Behind the 6 mm plywood nose bulkhead of a small aircraft, the area that carries the nose leg needs stiffening, 12 a year; the wheel pushes up with 300 N, 15 mm ahead of the bulkhead. Measured from the middle plane (x) and the ground (z), in mm, the leg's four M5 screws pass at x ±16.5, z 350 and 386, two 10 square rails lie at x ±78 with their tops at z 407, and a 4 thick keel web sends tabs through at x 0, z 328 to 348 and 374 to 394. Nuts with 14 flanges stand 1 proud of the bulkhead at x ±42, z 343, a 3 lead passes at x -42, z 372, the bulkhead has 26 openings at x ±68, z 374, a hatchway must stay clear above z 403, and the skin is about 106 out at that height and 316 up at the keel.

The wheel's push bends the bulkhead with 300 N × 15 mm = 4.5 N m, through screws 36 mm apart in height. That is 125 N on each pair, on top of the lift itself. A second 6 mm layer of plywood, glued on, doubles the thickness there and makes the sheet under the screw heads 12 mm deep.

It is needed only low down, so it stops at z 403, level with the hatchway's sill, and follows the skin below that. Both layers can be laser cut from the same stock, and the shared holes line them up for gluing.

The M5 holes are 5.5 mm. The tab slots are 0.2 mm larger than the tabs, so the web is glued through both layers. Openings of 15 mm clear the nuts' flanges, which would otherwise hold the layers apart. Open notches 10.2 mm wide take the rails, and a 10 mm hole passes the lead. The 26 mm openings are repeated to save weight.

CAD program (CadQuery, mm):

```python
"""Nose doubler. Backs the bulkhead under the hatchway, where the stem block bends it."""

import math
import cadquery as cq

NOSE_Y = -535
CAP_Y = -380
END_Y = 1790
POD = [(NOSE_Y, 0, 415, 415, 415, 2, 2), (-520, 40, 375, 417, 459, 2, 2), (-480, 72, 344, 422, 496, 2, 2),
       (-420, 96, 325, 432, 535, 2, 2.05), (-340, 119, 311, 450, 598, 2, 2.15), (-240, 143, 300, 470, 684, 2, 2.3),
       (-120, 170, 291, 485, 754, 2, 2.45), (0, 194, 286, 490, 793, 1.9, 2.55), (140, 209, 284, 490, 813, 1.75, 2.6),
       (280, 211, 285, 500, 817, 1.65, 2.6), (410, 200, 290, 560, 808, 1.6, 2.55), (560, 155, 318, 670, 786, 1.6, 2.5),
       (720, 110, 440, 688, 763, 1.8, 2.25), (900, 79, 585, 700, 752, 2, 2.05), (1100, 58, 654, 709, 751, 2, 2),
       (1300, 48, 670, 714, 754, 2, 2), (1460, 43, 675, 717, 760, 2.2, 2), (1580, 42, 678, 722, 769, 2.8, 2),
       (1700, 32, 688, 720, 757, 2.5, 2), (END_Y, 10, 707, 718, 729, 2, 2)]
SHOULDER_X, SHOULDER_Z, SHOULDER_FROM, SHOULDER_TO = 226, 702, 40, 300
SHOULDER_FADE = dict(ahead=86, behind=70, above=28, below=35)
SHELL = 1.0
BOND = 0.08  # glue gap under the skin and to each side of a seam
CAP_SCREW = (42, 343)
PLY = 4
THICK_PLY = 6
RAIL = 10
RAIL_X = 78
RAIL_Z = 407
SILL = 4  # rails stand this far above the frames' sills
KEEL_TABS = ((328, 348), (374, 394))
STEERING_WAY = (-42, 372)
STEM_BLOCK = (44, 47, 12)
STEM_BLOCK_ZS = (344, 380)
STEM_BLOCK_X = 16.5
X = cq.Vector(1, 0, 0)
Y = cq.Vector(0, 1, 0)


def pod_row(y):
    """The sizes of POD at y, on a smooth curve that rounds off the nose."""
    knots, u = [math.sqrt(row[0] - NOSE_Y) for row in POD], math.sqrt(y - NOSE_Y)
    k = min(sum(knot <= u for knot in knots), len(POD) - 1) - 1
    h = knots[k + 1] - knots[k]
    t, sizes = (u - knots[k]) / h, []
    for column in list(zip(*POD))[1:]:
        p, q = ((column[b] - column[a]) / (knots[b] - knots[a]) for a, b in ((max(i - 1, 0), min(i + 1, len(POD) - 1)) for i in (k, k + 1)))
        sizes.append((1 + 2 * t) * (1 - t) ** 2 * column[k] + t * (1 - t) ** 2 * h * p + t * t * (3 - 2 * t) * column[k + 1] + t * t * (t - 1) * h * q)
    return sizes


def pod_point(y, turn):
    """x and z on the port skin, from the top (turn = pi / 2) to the keel: an oval, drawn out into the wing shoulder."""
    half, belly, widest, top, above, below = pod_row(y)
    high, n = (top - widest, above) if turn > 0 else (widest - belly, below)
    c, s = abs(math.cos(turn)), math.sin(turn)
    r = (c ** n + abs(s) ** n) ** (-1 / n)
    x, z = half * r * c, widest + high * r * s
    ahead, behind = (12 * math.log1p(math.exp(past / 12)) for past in (SHOULDER_FROM - y, y - SHOULDER_TO))
    rise = z - SHOULDER_Z + ahead / 4
    away = math.hypot(ahead / SHOULDER_FADE["ahead"], behind / SHOULDER_FADE["behind"], rise / SHOULDER_FADE["above" if rise > 0 else "below"], 0.6) - 0.6
    flank = 1 - (1 - min(1, 2.2 * r * c)) ** 2
    return x + (SHOULDER_X - x) * math.exp(-away - 0.12 * away ** 2) * flank, z


def pod_normal(y, turn):
    """The skin's outward normal, scaled to a length of one across the pod."""
    if abs(turn) > math.pi / 2 - 1e-6:
        out = (0, math.copysign(1, turn))
    else:
        (x0, z0), (x1, z1) = pod_point(y, turn + 0.002), pod_point(y, turn - 0.002)
        out = ((z0 - z1) / math.hypot(x1 - x0, z1 - z0), (x1 - x0) / math.hypot(x1 - x0, z1 - z0))
    (x0, z0), (x1, z1) = pod_point(y, turn), pod_point(y + 0.1, turn)
    return cq.Vector(out[0], -((x1 - x0) * out[0] + (z1 - z0) * out[1]) / 0.1, out[1])


def pod_curve(y, inset=0, count=48):
    """The port half of the section at y, inset from the skin."""
    turns = [math.pi * (0.5 - k / 400) for k in range(401)]
    fine = [pod_point(y, turn) for turn in turns]
    run = [0]
    for a, b in zip(fine, fine[1:]):
        run.append(run[-1] + math.dist(a, b))
    points = []
    for k in range(count + 1):
        s = run[-1] * k / count
        i = min(sum(length <= s for length in run), 400) - 1
        turn = turns[i] - math.pi / 400 * (s - run[i]) / (run[i + 1] - run[i])
        (x, z), out = pod_point(y, turn), pod_normal(y, turn)
        points.append(cq.Vector(x - out.x * out.Length * inset if 0 < k < count else 0, y, z - out.z * out.Length * inset))
    step = (points[1] - points[0]).Length
    return cq.Edge.makeSpline(points, tangents=[X * step, X * -step], parameters=list(range(count + 1)), scale=False)


def frame_outline(y, thick, count=64, inset=SHELL + BOND):
    """A chain of arcs that lies inside the skin at both faces of a frame; its x and y are the aircraft's x and z.

    The frames are bonded with thickened epoxy, which fills the wedge between a square edge and the sloping skin and is drawn to a fillet.
    """
    curves = [pod_curve(face, inset) for face in (y, y + thick)]
    points = []
    for k in range(count + 1):
        out = curves[0].tangentAt(k / count).cross(Y)
        p = min((curve.positionAt(k / count) for curve in curves), key=out.dot)
        points.append((p.x if 0 < k < count else 0, p.z))
    points += [(-x, z) for x, z in points[-2::-1]]
    outline = cq.Workplane("XY").moveTo(*points[0])
    for k in range(0, 2 * count, 2):
        outline = outline.threePointArc(points[k + 1], points[k + 2])
    return outline.close()


def mirrored(*points):
    return [(s * x, z) for x, z in points for s in (-1, 1)]


STEM_BLOCK_SCREWS = mirrored(*((STEM_BLOCK_X, z + STEM_BLOCK[2] / 2) for z in STEM_BLOCK_ZS))
NOSE_WINDOWS = mirrored((68, 374))

above_sill = cq.Workplane("XY").box(300, 300, THICK_PLY, centered=(True, False, False)).translate((0, RAIL_Z - SILL, 0))

doubler = (
    frame_outline(CAP_Y + THICK_PLY, THICK_PLY, 32)
    .extrude(THICK_PLY)
    .cut(above_sill)
    .pushPoints(mirrored((RAIL_X, RAIL_Z - RAIL / 2)))
    .rect(RAIL + 0.2, RAIL + 0.2)
    .cutBlind(THICK_PLY)
)
for low, high in KEEL_TABS:
    doubler = doubler.pushPoints([(0, (low + high) / 2)]).rect(PLY + 0.2, high - low + 0.2).cutBlind(THICK_PLY)
for points, d in (
    (STEM_BLOCK_SCREWS, 5.5),
    (mirrored(CAP_SCREW), 15),
    ([STEERING_WAY], 10),
    (NOSE_WINDOWS, 26),
):
    doubler = doubler.pushPoints(points).circle(d / 2).cutBlind(THICK_PLY)

result = doubler
```
